- Stiffens a mower's 2 mm deck sheet and hangs it from two lift links.
- Datum: the blade's axis, on the deck's top face; positions are (toward the tail, up) in mm.
- Link pivots at (-259.4, 75) and (100.6, 75), each with a pressed-in bush of 12 mm outside diameter.
- A motor tray 150 mm long and 32 mm high, centred on the datum, ends against the rib's side. Rain and wash water collect in its corners and must get out.
- With the deck raised, an 18 mm shaft crosses above at (-142, 50), and a frame tube's underside is 91 mm up over the rear pivot. The deck can float 5 mm higher.
- Load: 1,500 N down at the blade's axis, if the deck is caught while it is being raised.
- Needed: 600 a year.

Held at its pivots, the rib takes 420 N at the front one and 1,080 N at the rear one. Under the blade's axis that makes 109 N m. Flat 6 mm S235 plate, 35 mm high there, sees 89 MPa even without the deck's help. The 35 mm also leave a 3 mm ledge above the tray for its weld.

Two notches in the foot, 30 × 10 mm and 56 mm either side of the axis, drain the tray's corners. Above them 25 mm of height remains, at about 147 MPa.

Toward the front the rib drops to a 20 mm waist. This keeps it 21 mm below the crossing shaft, or 16 mm when the deck floats. The waist sees about 140 MPa. Both ears end at 86 mm, which keeps the rear one 5 mm below the frame tube. The rib is laser cut and welded on, and its bores are then reamed in line with those opposite.

CAD program (OpenSCAD, mm):

```openscad
// Deck rib. x toward the tail from the blade's axis, y up from the deck.

$fn = 96;

PLATE = 6;  // the rib's thickness
DECK_HALF = 288;
DECK_REAR = 385;
DECK_TOP = 115;
BLADE_Y = DECK_REAR - DECK_HALF;  // as far from the front opening as the deck allows
CHANNEL_W = 150;
CHANNEL_H = 32;
RIB_WAIST = 20;
// notches in the ribs' feet let water out of the motor channel's corners
DRAIN_W = 30;
DRAIN_H = 10;
DRAIN_R = 5;
DRAIN_PITCH = 112;
CUT_HIGH = 70;
CUT_LOW = 20;
LINK_L = 120;
SHAFT_YS = [-45, 315];
SHAFT_Z = 165;
LIFT_ANGLE = asin((CUT_HIGH - CUT_LOW) / 2 / LINK_L);
BUSH_D = 12;
EYE_R = 11;

function polar(radius, degrees, centre = [0, 0]) =
    centre + radius * [cos(degrees), sin(degrees)];

function unit(v) = v / norm(v);

// The arc of radius r that rounds corner p between its neighbours a and b.
function arc(a, p, b, r) =
    let (
        u = unit(a - p),
        v = unit(b - p),
        half = acos(u * v) / 2,
        centre = p + unit(u + v) * r / sin(half),
        start = p + u * r / tan(half) - centre,
        from = atan2(start[1], start[0]),
        sweep = (cross(u, v) < 0 ? 1 : -1) * (180 - 2 * half),
        steps = max(2, ceil($fn * abs(sweep) / 360))
    )
    [for (i = [0:steps]) polar(r, from + sweep * i / steps, centre)];

// A polygon, with a corner radius as the third value of a point.
module outline(points) {
    n = len(points);
    xy = [for (p = points) [p[0], p[1]]];
    polygon([
        for (i = [0:n - 1])
            for (q = points[i][2] > 0
                     ? arc(xy[(i + n - 1) % n], xy[i], xy[(i + 1) % n], points[i][2])
                     : [xy[i]])
                q
    ]);
}

// y and z of a hole in a raised crank: at 180 degrees its link, at 90 its upright arm.
function on_crank(shaft_y, radius, angle) =
    polar(radius, angle - LIFT_ANGLE, [shaft_y, SHAFT_Z]);

DECK_PINS = [for (y = SHAFT_YS) on_crank(y, LINK_L, 180)];

front = DECK_PINS[0][0] - BLADE_Y;
rear = DECK_PINS[1][0] - BLADE_Y;
ear = DECK_PINS[0][1] - DECK_TOP;
bar = CHANNEL_H + 3;
top = ear + EYE_R;

module drain() {
    offset(r = DRAIN_R)
        square([DRAIN_W - 2 * DRAIN_R, 2 * DRAIN_H - 2 * DRAIN_R], center = true);
}

module rib() {
    linear_extrude(PLATE)
        difference() {
            outline([
                [front - 28, 0, 0],
                [rear + 36, 0, 0],
                [rear + EYE_R - 1, top, 9],
                [rear - EYE_R + 1, top, 9],
                [rear - 20, bar, 12],
                [-CHANNEL_W / 2 - 8, bar, 12],
                [-CHANNEL_W / 2 - 50, RIB_WAIST, 30],
                [front + 26, RIB_WAIST, 12],
                [front + EYE_R - 1, top, 9],
                [front - EYE_R + 1, top, 9]
            ]);
            for (x = [front, rear])
                translate([x, ear])
                    circle(d = BUSH_D);
            for (side = [-1, 1])
                translate([side * DRAIN_PITCH / 2, 0])
                    drain();
        }
}

rib();
```
